A safety laser scanner has to look out level, partly above and partly below the deck of a small robot. This part hangs it from the deck.

Datum: the centre of the scanner's foot; y to the rear.

- Scanner: 80 x 80 mm foot, 0.5 kg, four M4 threads 50 mm apart both ways, screwed from below.
- Deck underside: 47 mm above the datum, with M4 threads at x ±62, y ±25 mm. The scanner rises through an opening 86 mm wide.
- Motor plugs reach to 4 mm below the datum, one on each side, 20 to 44 mm from the middle and at y 30 to 50 mm.
- A moving bumper comes to y -45 mm.
- The scanner must not sag visibly or swing on its mount.
- Five robots a year, one each.

Only 4 mm is free under the scanner, so its support has to be thin. A 2 mm aluminium strip, bent four times into a hanging cradle, leaves 2 mm to the motor plugs. The scanner's screws have button heads, 2.2 mm high and 7.6 mm across. These hang 0.2 mm lower than the plugs' tops, but lie 1.2 mm in front of them.

The legs' inner faces are 90 mm apart, so the scanner has 5 mm on each side. The feet turn outward and lie flat under the deck, where M4 screws enter from below. The strip is 82 mm deep: it carries the whole foot and ends 4 mm short of the bumper.

Stiffness is ample. With 5 N in the middle of a 92 mm span, the floor sags about 0.02 mm. 5052 sheet bends without cracking at an inner radius of one thickness.

Laser cutting places all eight holes in one go, before bending. The piece is only tumbled to take off its burrs; inside the robot it needs no coating.

CAD program (CadQuery, mm):

```python
"""Scanner bracket. The scanner stands on z = 0."""

import cadquery as cq

CLEAR = {3: 3.4, 4: 4.5, 5: 5.5, 6: 6.6, 8: 9}  # clearance holes, ISO 273
DECK_TOP = 176
DECK_T = 6
SCANNER_Y = -165
SCANNER_Z = 123
SCANNER_W = 80
SCANNER_HOLES = 50
SHEET_T = 2
SCANNER_HAT, SCANNER_FOOT, SCANNER_SCREW = 46, 74, (62, 25)


def both(points):
    """Points on the left side, then their mirror images."""
    return [(side * x, *rest) for side in (1, -1) for x, *rest in points]


def grid(across, along):
    return [(x * across / 2, y * along / 2) for x in (-1, 1) for y in (-1, 1)]


SCANNER_BRACKET_SCREWS = both([(SCANNER_SCREW[0], SCANNER_Y + k * SCANNER_SCREW[1]) for k in (-1, 1)])


def bends(corners):
    """A filter for the edges along y that pass through the given (x, z) corners."""
    return lambda e: any(abs(e.Center().x - x) < 0.01 and abs(e.Center().z - z) < 0.01 for x, z in corners)


t = SHEET_T
top = DECK_TOP - DECK_T - SCANNER_Z - t / 2
wide, narrow = SCANNER_HAT + t / 2, SCANNER_HAT - t / 2
over, under = top + t / 2, top - t / 2

bracket = (
    cq.Workplane("XZ")
    .polyline([
        (-SCANNER_FOOT, under), (-wide, under), (-wide, -t), (wide, -t), (wide, under), (SCANNER_FOOT, under),
        (SCANNER_FOOT, over), (narrow, over), (narrow, 0), (-narrow, 0), (-narrow, over), (-SCANNER_FOOT, over),
    ])
    .close()
    .extrude(SCANNER_W / 2 + 1, both=True)
)
# a bent sheet, with an inner radius of one thickness
bracket = bracket.edges("|Y").filter(bends(both([(wide, under), (narrow, 0)]))).fillet(t)
bracket = bracket.edges("|Y").filter(bends(both([(narrow, over), (wide, -t)]))).fillet(2 * t)

bracket = (
    bracket.copyWorkplane(cq.Workplane("XY", origin=(0, 0, top + t)))
    .pushPoints(grid(SCANNER_HOLES, SCANNER_HOLES) + [(x, y - SCANNER_Y) for x, y in SCANNER_BRACKET_SCREWS])
    .hole(CLEAR[4])
)

result = bracket
```
